- Holds two code cameras on the centre line of a lifting robot: one reads labels on the floor, the other labels under the rack.
- Datum: top face of a fixed steel ring, 158 mm outside and 96 mm inside, 85 mm above the floor. It has M5 threads 65 mm either side of the centre.
- Cameras: 42 × 42 mm, 48 mm high with the lens, 130 g each. Each has two ears with M3 holes 54 mm apart, 66 mm overall. Plugs leave sideways over one ear and stand out 20 mm.
- Below: the lower camera must see through the ring.
- Above: the lift's plate, with a 186 mm hole round the centre, comes down to 138 mm over the datum.
- Around: a gear turns outside 84 mm radius, and a sheet with a 150 mm hole lies 6 mm above the ring.
- Jolts from door sills; 300 a year.

Back to back on one sheet, both cameras share the centre line and need one bracket. I fold a strip of 3 mm S235 into a bridge with two feet, laser cut first and powder coated black.

Its top lies 75 mm above the ring. The upper lens then ends at 123 mm, 15 mm below the lift plate, and the lower one 24 mm above the ring. The legs stand 77 mm apart inside, which clears the 42 mm camera, and the open sides let its plug out.

The lower camera is turned a quarter, so its screws fall at right angles to the upper pair and all four M3 threads fit in the same sheet. Its ears then lie across the strip, which sets the width: 68 mm for 66. The feet are 3 mm thick and lie partly under the sheet around them. Their corners come to 82 mm from the centre, 2 mm short of the gear.

CAD program (CadQuery, mm):

```python
"""Camera bridge."""

import cadquery as cq

SHEET = 3
SHEET_R = 3
GEAR_Z = 67
RING_BEARING_W = 13
CAP_T = 5
CAP_TOP = GEAR_Z + RING_BEARING_W + CAP_T
BRIDGE_HALF, BRIDGE_TOP, BRIDGE_FOOT, BRIDGE_SCREW, BRIDGE_W = 40, 160, 75, 65, 44
BRIDGE_H = BRIDGE_TOP - CAP_TOP
EAR = 12
CODE_CAMERA = (42, 42, 30)
CLEAR = {3: 3.4, 4: 4.5, 5: 5.5, 6: 6.6, 8: 9, 10: 11}


def both_ways(half):
    """A row of points on +x, and back again on -x."""
    return [*half, *[(-x, y) for x, y in half[::-1]]]


BRIDGE_SCREWS = [(s * BRIDGE_SCREW, 0) for s in (-1, 1)]
UP_CAMERA_SCREWS = [(s * (CODE_CAMERA[0] + EAR) / 2, 0) for s in (-1, 1)]
DOWN_CAMERA_SCREWS = [(y, x) for x, y in UP_CAMERA_SCREWS]
OUTSIDE = both_ways([
    (BRIDGE_FOOT, SHEET),
    (BRIDGE_HALF + SHEET / 2, SHEET),
    (BRIDGE_HALF + SHEET / 2, BRIDGE_H),
])
INSIDE = both_ways([
    (BRIDGE_FOOT, 0),
    (BRIDGE_HALF - SHEET / 2, 0),
    (BRIDGE_HALF - SHEET / 2, BRIDGE_H - SHEET),
])

bridge = cq.Workplane("XZ").polyline(OUTSIDE + INSIDE[::-1]).close().extrude(BRIDGE_W / 2 + 12, both=True)

# inner, then outer radii of the bends
bridge = (
    bridge.edges("|Y")
    .filter(lambda e: abs(e.Center().x) < BRIDGE_FOOT - 1 and SHEET / 2 < e.Center().z < BRIDGE_H - SHEET / 2)
    .fillet(SHEET_R)
)
bridge = (
    bridge.edges("|Y")
    .filter(lambda e: abs(e.Center().x) < BRIDGE_FOOT - 1 and not SHEET / 2 < e.Center().z < BRIDGE_H - SHEET / 2)
    .fillet(SHEET_R + SHEET)
)

top = cq.Workplane("XY", origin=(0, 0, BRIDGE_H))
bridge = bridge.copyWorkplane(top).pushPoints(BRIDGE_SCREWS).hole(CLEAR[5])
bridge = bridge.copyWorkplane(top).pushPoints(UP_CAMERA_SCREWS + DOWN_CAMERA_SCREWS).hole(3)

result = bridge
```
